- A replaceable thread in a cast iron crossbar, for the screw that lifts a roller bridge.
- Screw: steel, M16 x 2, vertical, turned by hand a few times a day.
- Crossbar: 76 high. The screw's axis lies 17 from its nearest side face. A 17.5 mm hole goes right through, and may be opened from the top to suit the nut.
- Datum: the crossbar's top, above which nothing may stand, because the screw's collar comes down onto it. At that lowest position the screw's thread ends 4 below the datum.
- Load: 1850 N, always downward. The nut must not turn with the screw, which takes up to 4 N m.
- Hand-oiled, in a dusty workshop.
- Two in each product: 80 a year.

Steel on bronze runs well with little oil, and a worn nut can be changed while the casting stays. I turn it from CuAl10 bar, with seat, lower face and thread in one chucking, so they are true to each other.

The load always pushes down, so a plain sleeve is enough: it is pressed in from above until it sits on the shoulder where the 17.5 mm hole begins. The shoulder carries 1850 N at about 10 MPa.

The outside is 24.06 for a bore of 24. The press fit stops it from turning, and 5 mm of iron is left beside it. A 2 mm taper at the lower end leads it in.

It is 36 long. At the bridge's lowest position 32 of that still engages, or 16 threads, and their pressure is only about 2 MPa.

The model, in CadQuery:

```python
"""Lift nut. Pressed down onto a shoulder in the crossbar: z = 0 is that shoulder, 36 below the crossbar's top"""

import cadquery as cq

LIFT_D = 16
LIFT_NUT_D = 24
LIFT_NUT_L = 36
PRESS = 0.01


def turned(corners):
    """A body of revolution about z through corners (diameter, z)."""
    return (
        cq.Workplane("XZ")
        .polyline([(d / 2, z) for d, z in corners])
        .close()
        .revolve(360, (0, 0, 0), (0, 1, 0))
    )


d = LIFT_NUT_D + 6 * PRESS
nut = turned([(LIFT_D, 0), (d - 1, 0), (d, 2), (d, LIFT_NUT_L - 0.3), (d - 0.6, LIFT_NUT_L), (LIFT_D, LIFT_NUT_L)])

result = nut
```
